We need the middle housing of a servo motor. It holds the stator, carries away roughly 115 W and ties the two end castings together. Take the front joint face as z = 0, the rear one at z = −79, y up.

The stator stack is 120.10 to 120.21 mm across and lies from z = −7.5 to −73.5. It has a keyway 4.94 wide at the bottom, its floor 58 from the axis. It must not turn or creep under 42 N m, even with the housing at 90 °C.

The front casting has a 118.47 spigot and the rear one 119.97, both 4 long with a 1.5 mm O-ring at the root. Each is held by four M5 screws at (34, 58) and every 90° from there, reaching up to 11 mm in, and is clocked by a 5 mm dowel at (35.5, −56).

Stay inside a 130 mm square and leave the corners open for M8 heads at (±51.3, ±51.3). Quantity: 20,000 a year.

The section is the same from end to end, so I extrude it in 6063-T6, saw it to 79 mm and bore it. An extrusion needs no draft in the bore, and the cooling grooves come with it: eight on top, eight underneath and two on each side. The top and bottom grooves end on a 64.2 mm radius, which leaves 4.2 mm over the bore.

The 120 mm bore is shrunk over the stack, which stops against the step to 118.0. Heated to 160 °C the bore opens by about 0.39 mm, enough for the largest stack. The lightest grip, 0.08 mm, fades a little above 80 °C, so two 5 mm holes through the underside take pins into the keyway, set with sealant because they pierce the sealed wall. Each carries 42 / 0.059 / 2 = 356 N.

The stack ends only 7.5 mm from the front mouth and 5.5 mm from the rear one, so its grip, up to 0.23 mm, stretches them too. If they were finished before the stator goes in, the spigots would have up to about 0.2 mm of play when cold instead of 0.03, and would no longer centre the rotor in its 0.6 mm air gap. So the front mouth is first bored to 118.0 and the rear one to 120.0. With the stator in, and its winding covered against chips, both mouths are turned 4.5 deep, true to the stator's bore, the front to 118.5 and the rear to 120.5, and their chamfers are cut again to 2.05. That depth is 0.5 more than the spigots need and stops 1 mm short of the stack. In the rear mouth a 119.97 spigot would have 0.53 mm of play, so I ask the rear casting's designer to make it 120.47.

Both mouths have a 2.05 mm chamfer that forms the O-ring's groove. The M5 threads are 13 deep. They are drilled after boring, so that they stand true to it. The dowel holes are drilled and reamed after the mouths' last turning, because the stack's grip would move them out by up to 0.1 mm. The corners are cut back to 42 from the centre lines.

The part in FreeCAD (millimetres):

```python
"""Frame. Its holes are drilled from the solid once the bore is turned, so that they stand true to it."""

import FreeCAD as App
import Part
from FreeCAD import Vector
from math import cos, radians, sin, tan

SEAL_CORNER = 2.05
DRILL_POINT, REAM = 140, 0.1    # a reamer takes so much off the diameter
PITCH = {2.5: 0.45, 3: 0.5, 4: 0.7, 5: 0.8}
TAP_DRILL = {2.5: 2.05, 3: 2.5, 4: 3.3, 5: 4.2}
FLANGE = 130
FRAME_FRONT = -18               # this, STACK_FRONT and KEY_STATIONS count from the motor's mounting face; the frame is drawn from z = 0 at its front joint face
FRAME_L = 79
BODY_HALF, CROWN_R = 64.7, 350  # flats; the sides fall away from theirs on an arc
RECESS_AT, RECESS_R, EDGE_R = 42, 12, 0.8
FIN_FIRST, FIN_PITCH, FIN_GAP, FIN_COUNT, FIN_ROOT_R = 9, 6, 4, 4, 64.2
SIDE_GROOVE_AT, SIDE_GROOVE_W, SIDE_GROOVE_FLOOR = 25.5, 8, 60.8
TIE_FAR, TIE_NEAR = 58, 34      # frame screws, set like a pinwheel
TIE_THREAD = 13
DOWEL = (35.5, -56)             # drilled after the mouths' last turning
DOWEL_D = 5
DOWEL_IN = 8
STATOR_D = 120
STACK_FRONT = -25.5
SHOULDER_D = STATOR_D - 2       # stops the stack; the front mouth is first bored to it
FRONT_REGISTER, REAR_REGISTER, REGISTER_L = STATOR_D - 1.5, STATOR_D + 0.5, 4.5    # the mouths, turned with the stator in, since its grip stretches them
KEY_D = 5
KEY_L = 6
KEY_STATIONS = (-45, -80)


def rotated(x, y, angle):
    return x * cos(radians(angle)) - y * sin(radians(angle)), x * sin(radians(angle)) + y * cos(radians(angle))


def square(pitch):
    return [(a * pitch / 2, b * pitch / 2) for a, b in ((1, 1), (-1, 1), (-1, -1), (1, -1))]


QUARTERS = (0, 90, 180, 270)
TIES = [rotated(TIE_NEAR, TIE_FAR, a) for a in QUARTERS]


def to_axis(contour):
    """All that lies inside a turned contour."""
    pieces = []
    for (r0, z0), (r1, z1) in zip(contour, contour[1:]):
        if z0 == z1:
            continue
        if r0 == r1:
            pieces.append(Part.makeCylinder(r0, z1 - z0, Vector(0, 0, z0)))
        else:
            pieces.append(Part.makeCone(r0, r1, z1 - z0, Vector(0, 0, z0)))
    return pieces[0].multiFuse(pieces[1:])


def sealed_mouth(bore, face, way):
    """Contour of that bore's mouth. The O-ring lies at the spigot's root and passes no edge; the chamfer squeezes it by a fifth as the joint closes."""
    return [(bore / 2 + SEAL_CORNER, face), (bore / 2, face + way * SEAL_CORNER)]


def drill_depth(d, thread):
    return thread + 2 * PITCH[d]


def blind_hole(d, depth):
    """A drilled hole from z = 0 down, with the drill's point."""
    point = d / 2 / tan(radians(DRILL_POINT / 2))
    hole = Part.makeCylinder(d / 2, depth, Vector(0, 0, -depth))
    return hole.fuse(Part.makeCone(0, d / 2, point, Vector(0, 0, -depth - point)))


def tapped_hole(d, thread):
    hole = blind_hole(TAP_DRILL[d], drill_depth(d, thread))
    return hole.fuse(Part.makeCylinder(d / 2, thread, Vector(0, 0, -thread))).removeSplitter()


def reamed_hole(d, depth):
    hole = blind_hole(d - REAM, depth + 1)
    return hole.fuse(Part.makeCylinder(d / 2, depth, Vector(0, 0, -depth))).removeSplitter()


def rounded_bar(x, y, width, radius):
    """A square bar with rounded corners along the whole frame, centred on x, y."""
    bar = Part.makeBox(width, width, FRAME_L, Vector(x - width / 2, y - width / 2, -FRAME_L))
    return bar.makeFillet(radius, [e for e in bar.Edges if e.BoundBox.ZLength > FRAME_L / 2])


def body():
    """The square with crowned sides and four recesses for the mounting bolts."""
    block = Part.makeBox(2 * BODY_HALF, 2 * BODY_HALF, FRAME_L, Vector(-BODY_HALF, -BODY_HALF, -FRAME_L))
    for side in (1, -1):
        block = block.common(Part.makeCylinder(CROWN_R, FRAME_L, Vector(side * (FLANGE / 2 - CROWN_R), 0, -FRAME_L)))
    for x, y in square(2 * RECESS_AT + FLANGE):
        block = block.cut(rounded_bar(x, y, FLANGE, RECESS_R))
    edges = []
    for e in block.Edges:
        x, y = abs(e.CenterOfMass.x), abs(e.CenterOfMass.y)
        if e.BoundBox.ZLength > FRAME_L / 2 and abs(min(x, y) - RECESS_AT) < 0.01 and max(x, y) > TIE_FAR:
            edges.append(e)
    return block.makeFillet(EDGE_R, edges)


OVER = App.Rotation(Vector(1, 0, 0), 180)
FRAME_BORE = [*sealed_mouth(REAR_REGISTER, -FRAME_L, 1), (REAR_REGISTER / 2, REGISTER_L - FRAME_L), (STATOR_D / 2, REGISTER_L - FRAME_L), (STATOR_D / 2, STACK_FRONT - FRAME_FRONT),
              (SHOULDER_D / 2, STACK_FRONT - FRAME_FRONT), (SHOULDER_D / 2, -REGISTER_L), (FRONT_REGISTER / 2, -REGISTER_L), *sealed_mouth(FRONT_REGISTER, 0, -1)[::-1]]


def frame_profile():
    """The extruded section."""
    profile = body()
    fin_root = Part.makeCylinder(FIN_ROOT_R, FRAME_L, Vector(0, 0, -FRAME_L))
    for side in (1, -1):
        for k in range(FIN_COUNT):
            x = side * (FIN_FIRST + k * FIN_PITCH)
            gap = Part.makeBox(FIN_GAP, FLANGE + 2, FRAME_L, Vector(x - FIN_GAP / 2, -FLANGE / 2 - 1, -FRAME_L))
            profile = profile.cut(gap.cut(fin_root))
    for x in (-1, 1):
        for y in (-1, 1):
            profile = profile.cut(rounded_bar(x * (SIDE_GROOVE_FLOOR + SIDE_GROOVE_W / 2), y * SIDE_GROOVE_AT, SIDE_GROOVE_W, EDGE_R))
    return profile


frame = frame_profile().cut(to_axis(FRAME_BORE))
for end, facing in ((0, App.Rotation()), (-FRAME_L, OVER)):
    for x, y in TIES:
        frame = frame.cut(tapped_hole(5, TIE_THREAD).transformed(App.Placement(Vector(x, y, end), facing).toMatrix()))
    frame = frame.cut(reamed_hole(DOWEL_D, DOWEL_IN).transformed(App.Placement(Vector(*DOWEL, end), facing).toMatrix()))
for z in KEY_STATIONS:
    frame = frame.cut(Part.makeCylinder(KEY_D / 2, KEY_L, Vector(0, -BODY_HALF, z - FRAME_FRONT), Vector(0, 1, 0)))

result = frame.removeSplitter()
Part.show(result)
```
